The front half of a toy gamepad transmitter carries its circuit board and guides its controls; 100,000 a year, dropped now and then (mm, origin at the red lamp, antenna to +y, seam at z = 0). The rear half's outline is 149 x 102, with a lip 1.5 high set 1.05 in, and 2.2 x 8 screws come through it at (±61, −28), (±60.5, 3) and (±33, 47.5). The board's top is at z = −5.5, with screws at (±33.5, −11.5) and (±15, 33). Balls of 12.3 radius tilt 25° about (±43.5, 29, 0.5). Flanged keys, flange tops at z = 9.6 and crowns near 14, are 6.5 across at (±21.5, −1), (±42.5, 8) and (±42.5, −6), 13 at (0, 28.5), with four sectors of radii 5.4 to 11.6 round each (±21.5, −1). The lamp is 5 across. The antenna's 23 x 10 foot leaves at y = 54.5, its 26 x 12.4 flange 3.2 to 4.6 inside.

Thumbs press on this shell and it gets dropped, so I use ABS with a 2 mm wall.

All heights should come from one piece. The board hangs on four bosses of this shell that end at z = −5.5, and the face lies at z = 12, its inside at z = 10. The key flanges then float 0.4 mm behind it, and no key can hold its switch down. Every key opening has 0.2 mm of play a side.

Each stick ball comes up through a 20.8 mm hole in the floor of a conical well, at z = 8.4. The hole's edge is hollowed to 12.9 mm radius, 0.6 mm off the ball. The well gives the thumb room when the stick tilts.

Two ribs tied to the top wall hold the antenna's flange. Their slots taper by 8° to the flange's own thickness, 0.15 mm beyond its edge, so it drops in easily and ends up with only 0.04 mm of play.

A rebate 1.6 mm high takes the rear half's lip. All openings face the way the mould opens or run out at the seam, so the shell needs no slides.

The model, in CadQuery:

```python
"""Transmitter front."""

import math
import cadquery as cq

DRAFT = 1.5
TX_WALL, TX_FACE, TX_BACK, TX_LIP, TX_STEP = 2, 12, -22, 1.5, 0.55
TX_SIDE = ((34, -37, -16, 5.5), (62.5, -32, 11.8, 9.8), (12, -8, 62, 9), (43, 36.5, 21.5, 6), (20, 74.5, -20, 4.5))
TX_TOP = 54.5  # top edge beside the antenna
TX_PANEL = ((0, 26.5, 12.5), (23.5, 41, -5), (25, 62, 5))  # sunk field round the power key
TX_GRIP_LINE = ((77, 13.5), (64, 13), (56, 7), (52.5, -5), (48, -16), (38, -24))
STICK_AT, WELL_R, WELL_HOLE, WELL_Z, WELL_RIM, WELL_SIDE = (43.5, 29), 15, 10.4, 8.4, (1.3, 0.5), 11.2
STICK_PIVOT = 6
BALL_R = 12.3
BALL_PLAY = 0.6
PAD_AT, PAD_R, PAD_KEYS, PAD_GAP = (21.5, -1), 14, (5.4, 11.6), 3.4
SIDE_KEYS, SIDE_FIELD = ((42.5, 8), (42.5, -6)), 10.5
POWER_AT, POWER_D, KEY_D = (0, 28.5), 13, 6.5
KEY_PLAY = 0.2
LED_D = 5
ANTENNA_FOOT = (23, 10)
ANTENNA_FLANGE, ANTENNA_RIM = (-4.6, -3.2), (1.5, 1.2)  # its flange's faces, from the top edge, and how far it stands out round the foot
CRADLE_X, CRADLE_T, CRADLE_L, CRADLE_Z, CRADLE_TAPER = 7, 1, 9.5, 3.2, 8  # slotted ribs that hold the flange in both shells
TX_BOARD_Z = -5.5
TX_SCREW_L = 8
TX_PILOT = 1.75
TX_BOSS = 4.6
TX_SHELL_SCREWS, TX_BOARD_SCREWS = ((61, -28), (60.5, 3), (33, 47.5)), ((33.5, -11.5), (15, 33))


def turned(angle, x, y=0.0):
    c, s = math.cos(math.radians(angle)), math.sin(math.radians(angle))
    return x * c - y * s, x * s + y * c


def both_sides(half):
    return [*half, *[(-x, *rest) for x, *rest in half[::-1] if x]]


def belt(circles, grow=0.0, z=0.0):
    """The outline of a belt laid anticlockwise round circles; it passes inside those of negative radius."""
    circles, runs = [(x, y, r + grow) for x, y, r, *_ in circles], []
    for (x0, y0, r0), (x1, y1, r1) in zip(circles, circles[1:] + circles[:1]):
        way = math.atan2(y1 - y0, x1 - x0) - math.asin((r1 - r0) / math.hypot(x1 - x0, y1 - y0))
        dx, dy = math.sin(way), -math.cos(way)
        runs.append(((x0 + dx * r0, y0 + dy * r0), (x1 + dx * r1, y1 + dy * r1)))
    outline = cq.Workplane("XY", origin=(0, 0, z)).moveTo(*runs[0][0])
    for (_, b), (c, _) in zip(runs, runs[1:] + runs[:1]):
        outline = outline.lineTo(*b).tangentArcPoint(c, relative=False)
    return outline.close().val()


def prism(circles, z0, z1, grow=0.0, draft=0.0):
    """A belt outline raised from z0 to z1; it narrows on the way by the draft."""
    if not draft:
        return cq.Solid.extrudeLinear(belt(circles, grow, z0), [], cq.Vector(0, 0, z1 - z0))
    lean = abs(z1 - z0) * math.tan(math.radians(draft))
    return cq.Solid.makeLoft([belt(circles, grow, z0), belt(circles, grow - lean, z1)], True)


def post(d, free, root, at=(0, 0), draft=0.6):
    """A boss or core pin, d across at its free end, widening toward its root."""
    height = abs(root - free)
    pnt, way = cq.Vector(*at, free), cq.Vector(0, 0, math.copysign(1, root - free))
    if not draft:
        return cq.Solid.makeCylinder(d / 2, height, pnt, way)
    return cq.Solid.makeCone(d / 2, d / 2 + height * math.tan(math.radians(draft)), height, pnt, way)


def span(a, b):
    """The solid between two polygons, corner to corner."""
    sides = [a, b, *[(a[k - 1], a[k], b[k], b[k - 1]) for k in range(len(a))]]
    faces = [cq.Face.makeFromWires(cq.Wire.makePolygon([cq.Vector(*p) for p in side], close=True)) for side in sides]
    return cq.Solid.makeSolid(cq.Shell.makeShell(faces))


def rib(x0, x1, y0, y1, free, root, draft=0.6):
    """A straight rib or pocket, to size at its free end, widening toward its root."""
    lean = abs(root - free) * math.tan(math.radians(draft))
    return span(*([(x0 - g, y0 - g, z), (x1 + g, y0 - g, z), (x1 + g, y1 + g, z), (x0 - g, y1 + g, z)] for g, z in ((0, free), (lean, root))))


def swell(outline, height, wall=0.0):
    """Half a cushion on a belt outline, lofted through its contours."""
    contours, last = [], math.radians(84)
    for k in range(7):
        rise, roll = math.sin(last * k / 6) / math.sin(last), (1 - math.cos(last * k / 6)) / (1 - math.cos(last))
        z = (height - wall) * rise
        lean = z * math.tan(math.radians(DRAFT))
        contours.append(belt([(x, y, r - wall - lean - (shoulder - wall) * roll) for x, y, r, shoulder in outline], 0, z))
    return cq.Solid.makeLoft(contours)


TX_OUTLINE = both_sides(TX_SIDE)
PAD_KEY_PLACES = [(x + dx, y + dy, angle) for x, y in both_sides([PAD_AT]) for angle in (0, 90, 180, 270) for dx, dy in [turned(angle, sum(PAD_KEYS) / 2)]]
ROUND_KEY_PLACES = both_sides([PAD_AT, *SIDE_KEYS])


def groove(points, width, z0, z1):
    """A thin curved wall along points, to make a styling line with."""
    line, n = cq.Edge.makeSpline([cq.Vector(*p) for p in points]), 8
    a, b = [[line.positionAt(k / n) + line.tangentAt(k / n).cross(cq.Vector(0, 0, side * width / 2)) for k in range(n + 1)] for side in (1, -1)]
    outline = cq.Workplane("XY", origin=(0, 0, z0)).spline(a).lineTo(b[-1].x, b[-1].y).spline(b[::-1]).close()
    return outline.extrude(z1 - z0).val()


def stick_well(at, wall=0.0, top=TX_FACE + 1):
    return post(2 * (WELL_HOLE + 1.2 + wall), WELL_Z - wall, top, at, math.degrees(math.atan2(WELL_R - WELL_HOLE - 1.2, TX_FACE - WELL_Z)))


def front_skin(wall=0.0):
    return swell(TX_OUTLINE, TX_FACE, wall).cut(*[stick_well(at, wall) for at in both_sides([STICK_AT])])


def antenna_notch(grow=0.1):
    width, high = (size / 2 + grow for size in ANTENNA_FOOT)
    return rib(-width, width, TX_TOP - 4, TX_TOP + 0.3, high, -TX_LIP, 0)


def antenna_cradles():
    """Two ribs tied to a shell's top wall. Each has a tapered slot, whose foot is as wide as the antenna's flange is thick and lies 0.15 beyond its edge."""
    width, high = (size / 2 + rim for size, rim in zip(ANTENNA_FOOT, ANTENNA_RIM))
    slot = rib(-width, width, *(TX_TOP + y for y in ANTENNA_FLANGE), high + 0.15, 0, CRADLE_TAPER)
    ribs = [rib(x - CRADLE_T / 2, x + CRADLE_T / 2, TX_TOP - CRADLE_L, TX_TOP, CRADLE_Z, -2 * TX_BACK) for x in (CRADLE_X, -CRADLE_X)]
    return [cradle.cut(slot, antenna_notch()) for cradle in ribs]


def pad_key_outline(grow=0.0):
    """One sector of a pad, about its own middle."""
    (inner, outer), r = PAD_KEYS, 0.9
    mid, side = (inner + outer) / 2, PAD_GAP / 2 + r
    near, far = (turned(45 - math.degrees(math.asin(side / at)), at) for at in (inner + r, outer - r))
    circles = [(far[0], -far[1], r), (0.03, 0, outer - 0.05), (*far, r), (*near, r), (-0.03, 0, 0.05 - inner), (near[0], -near[1], r)]
    return [(x - mid, y, radius + grow) for x, y, radius in circles]


def group(shapes):
    return cq.Compound.makeCompound(shapes)


face, under = TX_FACE, TX_FACE - TX_WALL / 2
shell = cq.Workplane(obj=front_skin()).cut(front_skin(TX_WALL))
shell = shell.cut(prism(TX_OUTLINE, 0, TX_LIP + 0.1, 0.05 - TX_WALL / 2))  # rebate for the rear shell's lip

# seams of the grips, the sunk fields and the raised pads
lines = [groove([(side * x, y) for x, y in TX_GRIP_LINE], 1, 2.5, face + 1) for side in (1, -1)]
shell = shell.cut(group([*lines, prism(both_sides(TX_PANEL), 7, face + 1)]).cut(swell(TX_OUTLINE, face, TX_STEP)))
fields = [both_sides(TX_PANEL), *[[(side * x, y, SIDE_FIELD / 2) for x, y in SIDE_KEYS[::-1]] for side in (1, -1)]]
shell = shell.cut(group([prism(field, face - TX_STEP + 0.05, face + 0.2, -0.3, -60) for field in fields]))
shell = shell.union(group([post(2 * PAD_R - 1, face + 0.6, face, at, 40) for at in both_sides([PAD_AT])]))

# each stick's well has a raised rim, and a crescent on either side
for x, y in both_sides([STICK_AT]):
    rim = post(2 * (WELL_R + WELL_RIM[0]), face + WELL_RIM[1], face - 1.5, (x, y), 10).cut(stick_well((x, y)))
    crescents = stick_well((x, y), 0.3, face - 2).cut(rib(x - WELL_SIDE, x + WELL_SIDE, 0, 2 * y, WELL_Z - 1, face, 3))
    shell = shell.union(rim).union(crescents)

# bosses for the shell and board screws, and cradles for the antenna's flange
bosses = [(at, 0) for at in both_sides(TX_SHELL_SCREWS)] + [(at, TX_BOARD_Z) for at in both_sides(TX_BOARD_SCREWS)]
tall = [post(TX_BOSS, z, face, at) for at, z in bosses] + antenna_cradles()
room = cq.Workplane(obj=front_skin(TX_WALL / 2)).union(prism(TX_OUTLINE, 0, TX_BOARD_Z, -TX_WALL))
shell = shell.union(room.intersect(group(tall)))
shell = shell.cut(group([post(TX_PILOT - 0.1, z + TX_SCREW_L, z, at) for at, z in bosses]))

# openings for sticks, keys, lamp and antenna
holes = [(at, 2 * WELL_HOLE) for at in both_sides([STICK_AT])] + [(at, KEY_D + 2 * KEY_PLAY) for at in ROUND_KEY_PLACES]
holes += [(POWER_AT, POWER_D + 2 * KEY_PLAY), ((0, 0), LED_D + 2 * KEY_PLAY)]
shell = shell.cut(group([post(d, WELL_Z - TX_WALL - 0.5, face + 1, at, 0) for at, d in holes]))
pad_key = prism(pad_key_outline(KEY_PLAY), under - 2, face + 1)
shell = shell.cut(group([pad_key.moved(cq.Location(cq.Vector(x, y, 0), cq.Vector(0, 0, 1), angle)) for x, y, angle in PAD_KEY_PLACES]))
shell = shell.cut(post(LED_D + 0.6, face - 0.55, face + 0.1, draft=55)).cut(antenna_notch())
for x, y in both_sides([STICK_AT]):
    shell = shell.cut(cq.Solid.makeSphere(BALL_R + BALL_PLAY, cq.Vector(x, y, TX_BOARD_Z + STICK_PIVOT), cq.Vector(0, 0, 1), 20, 45, 360))

result = shell
```
